- Frame of a female cam-and-groove hose coupling for water and diesel: 17 bar, −20 to +80 °C. 20,000 a year.
- Datum: the axis and the mouth face.
- Adapter: 32.1 mm across, in a standard bore of 32.36 ±0.13 mm. Locked, its nose lies 22.4 mm deep.
- Gasket: 34.9 × 22.2 × 5.5 mm, squeezed 1.0 mm by the nose. Standard recess 36.1 × 6.35 mm, both ±0.4.
- Two pins, 4.01 × 20 mm, the last 3.5 mm knurled to 4.2 mm. They lie crosswise, 12.3 mm deep and 21 mm either side of the axis. Each pulls 1,600 N, outward and toward the mouth.
- Two levers, 7 mm thick at the pin, lobes reaching 7.2 mm from it into the bore. Underside level with the pin's centre, back 5 mm outward. Stops needed at 1.3° inward of parallel to the axis and at 128° open.
- Hose: 19 mm bore, clamped; 400 N sideways at its end.
- Passage at least 11 mm; length at most 95 mm.

The sealed socket, the pin supports and the hose shank share one load path, so I make them one die casting in aluminium A380. Bore, recess and seat are turned in one chucking, and the ears are reamed in line.

The seat lies at 22.4 + 5.5 − 1.0 = 26.9 mm. The recess is cut to 35.9 × 6.1 mm, low in its tolerance, which leaves at least 2.3 mm of wall, measured radially. The windows' rear walls slope at 30° to stay clear of it.

Each pin sits in two ears about 6 mm thick. The knurl's counterbore leaves 2.6 mm of plain hole in the upper ear: 800 / (4 × 2.6) = 77 MPa in bearing. The socket's rear edge stops the closed lever, and a land on the window's front edge stops the open one.

The passage widens from 13.1 mm at the seat to 15.4 mm at the tip, so the shank is thickest at its root. Two 20.4 mm barbs, each with three 19 mm steps, hold the hose. The body is 81.5 mm long.

CAD program (FreeCAD, mm):

```python
"""Body."""

import FreeCAD as App
import Part
from FreeCAD import Vector
from math import atan, cos, degrees, radians, sin, sqrt, tan

BORE_R = 32.36 / 2
GROOVE_R, GROOVE_W = 35.9 / 2, 6.1
GASKET_T = 5.5
NECK_R, NECK_CURVE, NECK_TO_NOSE = 26.3 / 2, 9.5, 12  # the adapter's round groove, assumed
SQUEEZE = 1
MOUTH_R, REAR_R, SOCKET_L, MOUTH_CHAMFER = 21, 20.6, 31, 1  # a collar at each end of the socket
WAIST_R, WAIST_FROM, WAIST_TO, FLANK_L = 38.5 / 2, 4.3, 21, 1.5  # sunk between the collars
EDGE_R, BLEND_R = 1, 0.8
EDGE_BREAK, BREAK_ANGLE, BREAK_RUN = 0.4, 30, 3  # turned edges; round the mouth the cut runs out over the ears' tips
FACE_DRAFT, SHANK_BLEND_R = 5, 3.5  # the socket's rear face, and where the shank grows out of it
REAR_EDGE = SOCKET_L - EDGE_R
ROOT_R, STEP_R, BARB_R = 9.2, 9.5, 10.2  # shank for a hose of 19 bore
FIRST_STEP, STEP_PITCH, STEPS, BARBS, BARB_LEAN = 37.5, 4.4, 3, 2, 20
LENGTH = FIRST_STEP + BARBS * (STEPS + 2) * STEP_PITCH
THROAT_R, PASSAGE_DRAFT = 13.1 / 2, 1.2  # narrowest at the seat, so that the shank is thickest at its root
EAR_R, EAR_Y, EAR_TOP, EAR_DRAFT = 16, 10, 10, 5  # an ear is the part of a disc that stands out of the socket
PIN_X, PIN_Y = 12.3, MOUTH_R
FORK_W, FORK_DRAFT, FORK_TO = 7.4, 2, 25  # the slot between two ears, its width at the bore
WINDOW_TO, FRONT_SLOPE, REAR_SLOPE = 21, 5, 30
STOP_DEPTH = 0.6  # a land on the window's front edge: the open lever's back lies flat on it
EJECTORS, EJECTOR_DEPTH = [(2, 3.5), (25.5, 6), (55, 5)], 0.1  # x and diameter of each round mark
CREST_R, CREST_ANGLE = 7.2, 290  # the lobe's highest point: on dead centre 26 degrees before the stop
FALL_R = 4.5  # past the crest a quick arc lets the adapter back by 0.25
HANDLE_H = 5
RELEASE = 128
PIN_HOLE, KNURL_SEAT_D, PIVOT_BORE = 4, 4.1, 4.1  # reamed: both ears, the top of the upper ear, the lever
PIN_D = PIN_HOLE + 0.01  # the plain shank bears the load: a light drive in both ears, free in the lever
PIN_GIVE = (PIVOT_BORE - PIN_D) / 2  # play that a loaded lobe takes up
KNURL_L = 3.5
LOCK = round(degrees(atan((REAR_R - PIN_Y) / (REAR_EDGE - PIN_X))), 1)
LOCKED_LOBE_X = PIN_X + (CREST_R - FALL_R) * cos(radians(CREST_ANGLE + LOCK))
LOCKED_LOBE_Y = PIN_Y + (CREST_R - FALL_R) * sin(radians(CREST_ANGLE + LOCK))
NECK_X = LOCKED_LOBE_X - sqrt((NECK_CURVE - FALL_R + PIN_GIVE) ** 2 - (NECK_R + NECK_CURVE - LOCKED_LOBE_Y) ** 2)
SEAT_X = round(NECK_X + NECK_TO_NOSE + GASKET_T - SQUEEZE, 1)

ORIGIN, X_AXIS, Z_AXIS = Vector(0, 0, 0), Vector(1, 0, 0), Vector(0, 0, 1)


def slope(angle):
    return tan(radians(angle))


def passage_r(x):
    return THROAT_R + (x - SEAT_X) * slope(PASSAGE_DRAFT)


def polygon(points):
    return Part.Face(Part.makePolygon(points + points[:1]))


def rounded(corners):
    """A polygon whose corners are given as (point, fillet radius)."""
    bends = []
    for i, (point, r) in enumerate(corners):
        back = (corners[i - 1][0] - point).normalize()
        ahead = (corners[(i + 1) % len(corners)][0] - point).normalize()
        half_angle = back.getAngle(ahead) / 2
        setback = r / tan(half_angle)
        middle = point + (back + ahead).normalize() * (r / sin(half_angle) - r)
        bends.append((point + back * setback, middle, point + ahead * setback, r))
    edges = []
    for i, (start, middle, end, r) in enumerate(bends):
        edges.append(Part.LineSegment(bends[i - 1][2], start).toShape())
        if r:
            edges.append(Part.Arc(start, middle, end).toShape())
    return Part.Face(Part.Wire(edges))


def turned(outline):
    """The outline, in (x, radius), revolved about the X axis."""
    return polygon([Vector(x, 0, r) for x, r in outline]).revolve(ORIGIN, X_AXIS, 360)


def shank_outline():
    """Shallow steps, then a barb of twice their length, and the same again."""
    points, x = [], FIRST_STEP
    for crest, pitches in ([(STEP_R, 1)] * STEPS + [(BARB_R, 2)]) * BARBS:
        points += [(x, ROOT_R, 0), (x + (crest - ROOT_R) * slope(BARB_LEAN), crest, 0)]
        x += pitches * STEP_PITCH
    return points + [(LENGTH, ROOT_R, BLEND_R)]


def fork_slot(reach):
    """The drafted slab between the two ears on the +Y side, from the axis out to y = reach."""
    near, far = (FORK_W / 2 + (y - BORE_R) * slope(FORK_DRAFT) for y in (0, reach))
    return polygon([
        Vector(0, 0, -near), Vector(0, reach, -far), Vector(0, reach, far), Vector(0, 0, near),
    ]).extrude(Vector(FORK_TO, 0, 0))


def fork_gap(reach):
    """The room for a lever: that slab, less the two collars at the ends of the window."""
    stop_y = MOUTH_R - STOP_DEPTH
    top_x, stop_x = (PIN_X - HANDLE_H / sin(radians(RELEASE)) + (y - PIN_Y) / slope(RELEASE) for y in (reach, stop_y))
    front = [(top_x, reach), (stop_x, stop_y), (stop_x + (stop_y - NECK_R) * slope(FRONT_SLOPE), NECK_R)]
    rear = [(WINDOW_TO - (REAR_R - y) * slope(REAR_SLOPE), y) for y in (NECK_R, reach)]
    window = polygon([Vector(x, y, -EAR_TOP) for x, y in front + rear]).extrude(Vector(0, 0, 2 * EAR_TOP))
    collars = turned([
        (0, 0), (SOCKET_L, 0), (SOCKET_L, REAR_R), (PIN_X, REAR_R), (PIN_X, MOUTH_R), (0, MOUTH_R),
    ]).cut(window)
    return fork_slot(reach).cut(collars)


# socket and shank; cut to length at the mouth once the ears are on
shoulder = SOCKET_L + (REAR_R - ROOT_R) * slope(FACE_DRAFT)
half = [  # x, radius, fillet
    (-EAR_R, 0, 0), (-EAR_R, MOUTH_R, 0), (WAIST_FROM, MOUTH_R, EDGE_R), (WAIST_FROM + FLANK_L, WAIST_R, EDGE_R),
    (WAIST_TO - FLANK_L, WAIST_R, EDGE_R), (WAIST_TO, REAR_R, EDGE_R), (SOCKET_L, REAR_R, EDGE_R),
    (shoulder, ROOT_R, SHANK_BLEND_R), *shank_outline(), (LENGTH, 0, 0),
]
barrel = rounded([(Vector(x, 0, -r), fillet) for x, r, fillet in half]).revolve(ORIGIN, X_AXIS, 360)

ear_top_r = EAR_R - EAR_TOP * slope(EAR_DRAFT)
disc = [  # radius, z, fillet
    (0, -EAR_TOP, 0), (ear_top_r, -EAR_TOP, EDGE_R), (EAR_R, 0, 0), (ear_top_r, EAR_TOP, EDGE_R), (0, EAR_TOP, 0),
]
fork = rounded([(Vector(PIN_X, EAR_Y - r, z), fillet) for r, z, fillet in disc]).revolve(
    Vector(PIN_X, EAR_Y, 0), Z_AXIS, 360
)

sunk = barrel.translated(Vector(0, 0, -EJECTOR_DEPTH))
marks = [Part.makeCylinder(d / 2, 2 * MOUTH_R, Vector(x, 0, 0)).cut(sunk) for x, d in EJECTORS]

gap = fork_gap(2 * MOUTH_R)

# the ears, blended into the socket all round their feet
body = barrel.fuse(fork).fuse(fork.rotated(ORIGIN, X_AXIS, 180))
feet = [e for e in body.Edges if abs(e.CenterOfMass.y) > 1 and not isinstance(e.Curve, Part.Circle)]
body = body.makeFillet(BLEND_R, feet)

front = Part.makeBox(2 * EAR_R, 4 * MOUTH_R, 4 * MOUTH_R, Vector(-2 * EAR_R, -2 * MOUTH_R, -2 * MOUTH_R))
body = body.cut(front).cut(gap).cut(gap.rotated(ORIGIN, X_AXIS, 180)).cut(marks)

# bore, gasket groove, seat and passage; the mouth's outer edge
lip, rim = SEAT_X - GROOVE_W, MOUTH_R - EDGE_BREAK
bore = turned([
    (0, 0), (0, BORE_R + MOUTH_CHAMFER), (MOUTH_CHAMFER, BORE_R), (lip - EDGE_BREAK, BORE_R),
    (lip, BORE_R + EDGE_BREAK), (lip, GROOVE_R), (SEAT_X, GROOVE_R), (SEAT_X, THROAT_R),
    (LENGTH, passage_r(LENGTH)), (LENGTH, 0),
])
mouth_edge = turned([(0, rim), (0, rim + BREAK_RUN), (BREAK_RUN * slope(BREAK_ANGLE), rim + BREAK_RUN)])
body = body.cut(bore).cut(mouth_edge)

for y in (PIN_Y, -PIN_Y):
    top = Vector(PIN_X, y, EAR_TOP)
    body = body.cut(Part.makeCylinder(PIN_HOLE / 2, 3 * EAR_TOP, top, -Z_AXIS))
    body = body.cut(Part.makeCylinder(KNURL_SEAT_D / 2, KNURL_L, top, -Z_AXIS))

result = body.removeSplitter()
Part.show(result)
```
